A cleaning robot's top lid is a 3 mm ABS shell on a friction hinge. The hinge leaf lies on top of the shell. Underneath, the screws need something better to pull on than plastic.

Positions are forward of the hinge line, at the middle of the hinge:
- Leaf: 116 mm wide, from about 5 to 22 forward.
- Two M5 screws, 84 apart, 14 forward, with lock nuts below.
- The shell's rear edge is 5 forward. Its underside is flat up to 28 forward and over a width of 125.
- Load: someone pulls the open lid past its end with 50 N at the knob, 360 mm away. That is 18 Nm.
- Filling water gets splashed about here.
- 300 a year.

Two nuts alone would pull through the ABS. A single plate under both clamps the shell between itself and the leaf over the hinge's full width.

It measures 120 × 21 mm, which is slightly wider than the leaf and stays on the flat part of the shell. It starts 6 mm forward of the hinge line, 1 inside the shell's edge, so it doesn't show or catch.

If the whole 18 Nm bends the plate along the line of its screws, 109 mm of width remain beside the two 5.5 mm holes. At 3.04 mm thick the modulus is 168 mm³ and the stress 107 N/mm², about half the yield of stainless 304. I choose that steel because it needs no paint where water splashes.

The plate is flat and laser cut, with corners of 4 mm radius, and it is tumbled so that no sharp edge digs into the plastic.

CAD program (CadQuery, mm):

```python
"""Hinge plate."""

import cadquery as cq

SHEET = 3.04
CLEAR = {3: 3.4, 4: 4.5, 5: 5.5, 6: 6.6, 8: 9}  # ISO 273 clearance holes
SIDES = (1, -1)  # right, left

HINGE_SCREWS = [(s * 42, 14) for s in SIDES]

plate = (
    cq.Workplane("XY", origin=(0, 16.5, 0))
    .rect(120, 21)
    .extrude(-SHEET)
    .edges("|Z")
    .fillet(4)
    .faces(">Z")
    .workplane(origin=(0, 0, 0))
    .pushPoints(HINGE_SCREWS)
    .hole(CLEAR[5])
)

result = plate
```
